- One of a pair that bends a robot finger's last joint as the middle joint bends.
- Datum: the middle joint's axis; y to the back, z along the finger (mm).
- Lower pin: 2 diameter, fixed in the finger at y 5, z 3. The link turns on it.
- Upper pin: 2 diameter, carried by the link pair and turning in the fingertip. It lies at y -5, z 26 in a straight finger, and at y -19.4, z -2.8 with the middle joint at 90°.
- A hub of 2.45 radius surrounds the datum axis, and a web runs from it toward the lower pin. The web is cut off at y 2, where its corner stands at z 3.77, 4.26 from the axis. Behind it is a pocket for the link's foot, with its floor at z 0.4 and a 0.8 radius where the floor meets the outer wall. The link must stay off them all in every position.
- Free width: from 3.4 to 6.3 beside the finger's centre plane.
- The pair pulls up to 200 N.
- 120 a year; dry room.

With the joint at 90° a straight bar between the pins would pass 1.8 mm from the middle joint's axis, right through the hub. So the link is a hook. Its inner edge runs 4.53 mm from that axis at full bend. That clears the hub by 2.1 mm and the web's corner by 0.27 mm. A laser cut may be 0.1 mm out, so an inner edge at 4.33 mm, only 0.07 mm off the corner, could rub there. The lower eye is tight too. It reaches down to z 0.7, and the plate's outer face lies 6.11 mm from the finger's centre plane, so a square edge there would be only 0.02 mm off the pocket's radius and could rub when the link shifts sideways. Both edges round this eye are chamfered by 0.5 mm, as the link serves on either side. That lifts the edge to z 1.2, where the radius ends, so the eye stays off it across the whole free width; a 0.3 mm chamfer would still touch with the link right out at 6.3 mm. The eye's wall keeps 1.9 mm² a side, or 27 MPa at 100 N.

The outline is flat, so it is laser-cut from 6061-T6, reamed, and chamfered at the lower eye. The free width of 2.9 mm allows a 2.66 mm plate. That is no stock size, so 3 mm sheet is milled down to it first. The lower hole is 3 mm, for a bonded bronze bush, because the link turns there. The upper one is 1.98 mm and grips its pin.

The hook's middle line bows 4.77 mm out of the line of pull, so bending decides its 4 mm width. At 100 N a link, 100 × 4.77 / 7.09 mm³ gives 67 MPa. The tight curve, of 6.5 mm radius at the middle line, raises that 1.26 times at the inner edge, to 85, and the direct pull adds 9. If one link took the whole 200 N it would see about 190 MPa. The alloy yields at 240.

The model, in build123d:

```python
"""DIP link, as it lies in a straight finger. PIP is the middle joint, DIP the last.

The origin is on the lower pin's axis, halfway through the plate; the brief's datum lies at y -5, z -3 from it.
"""

import functools
import math
from build123d import *

PIN = 2
TIGHT = -0.02
PIN_TIGHT = PIN + TIGHT
BUSHED = 1  # the seat of a bronze bush is this much wider than its pin
HALF = 12
LENGTHS = {"finger": (40, 24), "little": (27, 18), "thumb": (48, 36)}  # knuckle to PIP, PIP to DIP
HOOK_SHEET = 2.66
HOOK_FOOT = {"finger": (5, 3), "little": (5.2, 2.2), "thumb": (5, 3)}  # from the PIP; the short little finger curls less, and stays off its own knuckle
HOOK_HEAD, HOOK_IN, HOOK_W, HOOK_START = (-5, 2), 1.3, 4, 20  # from the DIP; the pair's 200 N would stress one hook to about 190 MPa if it bore it all
LINK_EYE = 2
BUSHED_EYE = 2.3
EYE_BEVEL = 0.5  # lifts the lower eye's edges past the radius in the finger's pocket
ADD, CUT = Mode.ADD, Mode.SUBTRACT
LOW = (Align.CENTER, Align.CENTER, Align.MIN)
X = Vector(1, 0, 0)


def plus(a, b):
    return (a[0] + b[0], a[1] + b[1])


def turned(p, degrees):
    c, s = math.cos(math.radians(degrees)), math.sin(math.radians(degrees))
    return (p[0] * c - p[1] * s, p[0] * s + p[1] * c)


def bearing_of(a, b):
    return math.degrees(math.atan2(b[1] - a[1], b[0] - a[0]))


def outline(*points, mode=ADD):
    area = sum(a[0] * b[1] - a[1] * b[0] for a, b in zip(points, points[1:] + points[:1]))
    Polygon(*(points if area > 0 else points[::-1]), align=None, mode=mode)


def disc(at, r, mode=ADD):
    with Locations(at):
        Circle(r, mode=mode)


def tangent(a, b, ra, rb, side):
    way = bearing_of(a, b) + side * math.degrees(math.acos((ra - rb) / math.dist(a, b)))
    return plus(a, turned((ra, 0), way)), plus(b, turned((rb, 0), way))


def bar(a, b, ra, rb):
    """Two eyes and the web between their tangents."""
    outline(*tangent(a, b, ra, rb, -1), *tangent(a, b, ra, rb, 1)[::-1])
    disc(a, ra)
    disc(b, rb)


def blend(sketch, radius):
    """Rounds the inside corners of a sketch's outline."""
    face = sketch.sketch_local.face()
    probes = [Vector(*turned((0.1, 0), 7 + 15 * k)) for k in range(24)]
    fillet([v for v in face.outer_wire().vertices() if sum(face.is_inside(Vector(v) + p) for p in probes) > 13], radius)


def peg(at, along, d, length, mode=ADD):
    with Locations(Plane(at, z_dir=along)):
        Cylinder(d / 2, length, align=LOW, mode=mode)


def bore(at, along, d, length):
    peg(at, along, d, length, CUT)


def pin_hole(at, d):
    bore((-HALF, *at), X, d, 2 * HALF)


def follower(pivot, arm, far, length):
    """The turn of an arm about its pivot at which a link of that length reaches from its end to far."""
    d, r = math.dist(pivot, far), math.hypot(*arm)
    angle = bearing_of(pivot, far) - math.degrees(math.acos((d * d + r * r - length * length) / (2 * d * r))) - bearing_of((0, 0), arm)
    return (angle + 180) % 360 - 180


def dip_angle(kind, pip):
    dip = (0, LENGTHS[kind][1])
    return follower(dip, HOOK_HEAD, turned(HOOK_FOOT[kind], -pip), math.dist(HOOK_FOOT[kind], plus(dip, HOOK_HEAD)))


def hook_turn(kind, pip):
    """How far the DIP link has turned on the proximal phalanx."""
    dip = (0, LENGTHS[kind][1])
    head = turned(plus(dip, turned(HOOK_HEAD, dip_angle(kind, pip))), pip)
    return (bearing_of(HOOK_FOOT[kind], head) - bearing_of(HOOK_FOOT[kind], plus(dip, HOOK_HEAD))) % 360 if pip else 0


def dip_link_head(kind):
    return (HOOK_HEAD[0] - HOOK_FOOT[kind][0], LENGTHS[kind][1] + HOOK_HEAD[1] - HOOK_FOOT[kind][1])


@functools.cache
def dip_link(kind):
    """Its hook goes round the PIP's hub when the finger is fully bent."""
    head = dip_link_head(kind)
    hub, inner = turned(HOOK_FOOT[kind], 180 - hook_turn(kind, 90)), math.hypot(*HOOK_FOOT[kind]) - HOOK_IN
    r = inner + HOOK_W / 2
    start, end = bearing_of(hub, (0, 0)), bearing_of(hub, head) - math.degrees(math.acos((inner + HOOK_IN) / math.dist(hub, head)))
    with BuildPart() as link:
        with BuildSketch(Plane.YZ) as side:
            with BuildLine() as spine:
                hook = CenterArc(hub, r, start + HOOK_START, (end - start - HOOK_START) % 360)
            SlotArc(hook, HOOK_W)
            bar((0, 0), tuple(hook @ 0)[:2], BUSHED_EYE, HOOK_W / 2)
            bar(tuple(hook @ 1)[:2], head, HOOK_W / 2, HOOK_IN)
            disc(head, LINK_EYE)
            blend(side, 1)
        extrude(amount=HOOK_SHEET / 2, both=True)
        # chamfers on both edges of the lower eye, round the side away from the hook
        with BuildSketch(Plane((0, 0, 0), x_dir=X, z_dir=Vector(0, *turned(tuple(hook @ 0)[:2], 175)))):
            for s in (-1, 1):
                outline(*[(s * (HOOK_SHEET / 2 + a * EYE_BEVEL), BUSHED_EYE + b * EYE_BEVEL) for a, b in ((1, 1), (1, -2), (-2, 1))])
        revolve(axis=Axis.X, revolution_arc=190, mode=CUT)
        pin_hole((0, 0), PIN + BUSHED)
        pin_hole(head, PIN_TIGHT)
    return link.part


result = dip_link('finger')
```
